In the last joint of a robot's wrist, air hoses run through the middle of a greased gear chamber, and they need a fixed lining with a clear 50 mm bore. The wrist casting has a 52 mm bore, 6 mm long; its front mouth is the datum, and behind it is an open slot with 1 mm to spare. Ahead, the gears turn round the lining with a 56 mm bore from 3.9 mm and a 53 mm bore from 6 mm. A 52 mm plain bush lies at 58 to 66 mm and a lip seal at 66 to 71 mm, touching at 67.5 mm. At 71 mm the tool flange turns across the end. The bush, seal and flange reach 620°/s, the gears 3,100 rpm. 50 a year.

Grease has to stay outside and hoses inside, with only 1.5 mm between the 50 and 53 mm bores. A stainless 304 tube with a 1 mm wall leaves 0.5 mm to the gears. It is turned from thick tube, and the pressed end and the seal's track are ground.

The rear end is 52.05 mm in a 52 mm bore. That press is short, so a collar of 55 mm, 2 mm long, seats on the bore's mouth and sets the depth.

The depth matters at the front: the tube ends at 70.5 mm, half a millimetre short of the turning flange. Its last 2 mm taper to open the seal's lip, which then runs on full diameter with 1 mm to spare. Total length is 77 mm.

The hoses rub on the inner edges as the wrist bends and turns, and square ones would chafe them. So the rear edge has a polished radius of 0.5 mm, and the front edge, where the wall is down to 0.3 mm, one of 0.2 mm.

The model, in FreeCAD:

```python
"""T cable tube. z = 0 is its rear end, 6.5 behind the datum (the bore's front mouth); z runs forward."""

import math

import FreeCAD as App
import Part
from FreeCAD import Vector

T_SEAT = 48
PASSAGE = 50
CABLE_TUBE_WALL = 1
WAVE_T_OUTPUT_H = 40
TIGHT = 0.05


def cable_tube_profile(seat, length):
    """seat: the corners of its short pressed end and of the collar that stops it. The rest is plain, and a 19 degree nose opens the lip seal that follows. The bore's edges are rounded and polished for the hoses."""
    bore_r = PASSAGE / 2
    rear, front = 0.5, 0.2  # radii of the bore's edges
    k = 1 - math.sqrt(0.5)

    corners = [
        (bore_r + rear, 0),
        *seat,
        (TUBE_R, seat[-1][1]),
        (TUBE_R, length - 2),
        (TUBE_R - 0.7, length),
        (bore_r + front, length),
    ]
    outside = Part.makePolygon([Vector(r, 0, z) for r, z in corners])
    front_round = Part.Arc(
        Vector(bore_r + front, 0, length),
        Vector(bore_r + front * k, 0, length - front * k),
        Vector(bore_r, 0, length - front),
    ).toShape()
    bore = Part.LineSegment(Vector(bore_r, 0, length - front), Vector(bore_r, 0, rear)).toShape()
    rear_round = Part.Arc(
        Vector(bore_r, 0, rear),
        Vector(bore_r + rear * k, 0, rear * k),
        Vector(bore_r + rear, 0, 0),
    ).toShape()
    return Part.Face(Part.Wire(outside.Edges + [front_round, bore, rear_round]))


T_TUBE_X, T_TUBE_SEAT_D, T_TUBE_SEAT_L, T_TUBE_COLLAR = 10.5, 52, 6.5, 2
TUBE_R = PASSAGE / 2 + CABLE_TUBE_WALL
T_PRESSED = (T_TUBE_SEAT_D + TIGHT) / 2
T_TUBE = cable_tube_profile(
    [
        (T_PRESSED - 0.4, 0),
        (T_PRESSED, 1),
        (T_PRESSED, T_TUBE_SEAT_L),
        (27.5, T_TUBE_SEAT_L),
        (27.5, T_TUBE_SEAT_L + T_TUBE_COLLAR),
    ],
    T_SEAT + WAVE_T_OUTPUT_H - 0.5 - T_TUBE_X,
)

result = T_TUBE.revolve(Vector(0, 0, 0), Vector(0, 0, 1), 360)
Part.show(result)
```
